A plate washer draws from one of three bottles with a single pump. This part joins three bottle hoses, three valves and the pump's hose.

Datum: the middle inlet's axis at the rear panel's inner face.
- Inlets face out through 15 mm panel holes at -27, 0 and 27 mm. M3 screws come through the panel at ±13.5 mm, 6 mm into the part.
- The pump's hose leaves inward.
- Hose barbs: M6, 5 mm deep, O-ring seat 8.4 x 0.8 mm.
- Stock plugs, if needed: M8, nose 11.5 mm deep, seat 10.4 x 0.8 mm.
- Valves stand upright on 26 mm square flanges. A 4.5 mm rubber nose shuts a central hole; the chamber round it is 17 mm wide. Two M3 screws, at (-9.5, -9.5) and (9.5, 9.5) mm, reach 6 mm in.
- Room: 53 mm to the right, 24 mm below.
- Flow 10 ml/s, suction 0.5 bar; pushing on a hose takes about 25 N.
- Wash liquids, 70% ethanol, 5 to 40 °C.
- 1,000 a year.

Any one of three liquids must reach one outlet, so each inlet rises through a 3 mm hole to its valve's nose. A second 3 mm hole, 6.5 mm further in and still inside the valve's chamber, returns to a common gallery. The nose covers the first hole by 0.75 mm all round.

The gallery is 6.8 mm wide, the core size of M8, so one drill makes it and the core of both plug threads. Between the plugs it holds about 61 x 36 = 2,200 µl, which must be rinsed out when the liquid changes.

The block is 84 mm long, which keeps the plugs' noses 2 mm clear of the outer return holes. Its top lies 19 mm above the inlets' axes, so 7 mm of plastic stays between the valves' screw holes and the gallery.

Pushing a hose on an outer inlet loads the nearer panel screw with 25 x 40.5 / 27 = 38 N, or 38 / (π x 3 x 6 / 2) = 1.3 MPa in its thread.

Acetal stands the liquids and takes threads directly. At 1,000 a year it is milled from bar, without a mould.

The part in FreeCAD (millimetres):

```python
"""Valve manifold. Each inlet rises to a valve's seat and returns beside it to one gallery, which feeds the pump."""

import FreeCAD as App
import Part
from FreeCAD import Vector

BARB_M = 6
PLUG_M = 8
PORT_TAP, RING_SEAT = {BARB_M: 6.5, PLUG_M: 9.5}, (2.4, 0.8)  # the seat: wider than the thread, deep
MANIFOLD, MANIFOLD_Z, VALVE_X = (84, 35, 29), -10, (-27, 0, 27)
INLET_DEPTH, SEAT_Y, RETURN_Y, GALLERY_Y, ORIFICE_D, OUTLET_X = 16, -14, -20.5, -22.5, 3, 13.5
VALVE_HOLES = [(-9.5, -9.5), (9.5, 9.5)]
MANIFOLD_SCREWS = (-13.5, 13.5)
MANIFOLD_TOP = MANIFOLD_Z + MANIFOLD[2]
THREAD_PITCH = {3: 0.5, 4: 0.7, 6: 1, 8: 1.25}
TAP_DRILL = {3: 2.5, 4: 3.3, 6: 5, 8: 6.8}
TAP_DEPTH = {"plastic": 8.5, "manifold": 7, "nut": 7.5, "arm": 9.5, "flag": 5.5, "belt": 5.5, "idler": 6.5, "support": 9, "strip": 5.5}


def shifted(points, x, y):
    return [(x + u, y + v) for u, v in points]


def holes(part, points, direction, d, depth):
    """Cuts holes into the piece from the points, along the direction, to a depth."""
    for point in points:
        part = part.cut(Part.makeCylinder(d / 2, depth, point, direction))
    return part


def tapped(part, points, direction, d, depth):
    """Cuts blind threads, drilled three pitches deeper."""
    part = holes(part, points, direction, d, depth)
    return holes(part, points, direction, TAP_DRILL[d], depth + 3 * THREAD_PITCH[d])


def ports(part, points, direction, d, depth):
    """Cuts threaded ports with a seat for an O-ring of 1 mm cord."""
    part = holes(part, points, direction, d + RING_SEAT[0], RING_SEAT[1])
    part = holes(part, points, direction, d, PORT_TAP[d])
    return holes(part, points, direction, TAP_DRILL[d], depth)


VALVE_SCREWS = [p for x in VALVE_X for p in shifted(VALVE_HOLES, x, SEAT_Y)]

orifice = Part.makeCylinder(ORIFICE_D / 2, MANIFOLD_TOP - 1, Vector(0, 0, 1)).fuse(
    Part.makeCone(0, ORIFICE_D / 2, 0.9, Vector(0, 0, 0.1))
)

part = Part.makeBox(*MANIFOLD, Vector(-MANIFOLD[0] / 2, -MANIFOLD[1], MANIFOLD_Z))
part = ports(part, [Vector(x, 0, 0) for x in VALVE_X], Vector(0, -1, 0), BARB_M, INLET_DEPTH)
part = ports(part, [Vector(OUTLET_X, -MANIFOLD[1], 0)], Vector(0, 1, 0), BARB_M, MANIFOLD[1] + GALLERY_Y)
for end in (-1, 1):
    part = ports(part, [Vector(end * MANIFOLD[0] / 2, GALLERY_Y, 0)], Vector(-end, 0, 0), PLUG_M, MANIFOLD[0] if end < 0 else PORT_TAP[PLUG_M])
for x in VALVE_X:
    for y in (SEAT_Y, RETURN_Y):
        part = part.cut(orifice.translated(Vector(x, y, 0)))
part = tapped(part, [Vector(x, y, MANIFOLD_TOP) for x, y in VALVE_SCREWS], Vector(0, 0, -1), 3, TAP_DEPTH["manifold"])
part = tapped(part, [Vector(x, 0, 0) for x in MANIFOLD_SCREWS], Vector(0, -1, 0), 3, TAP_DEPTH["manifold"])

result = part.removeSplitter()
Part.show(result)
```
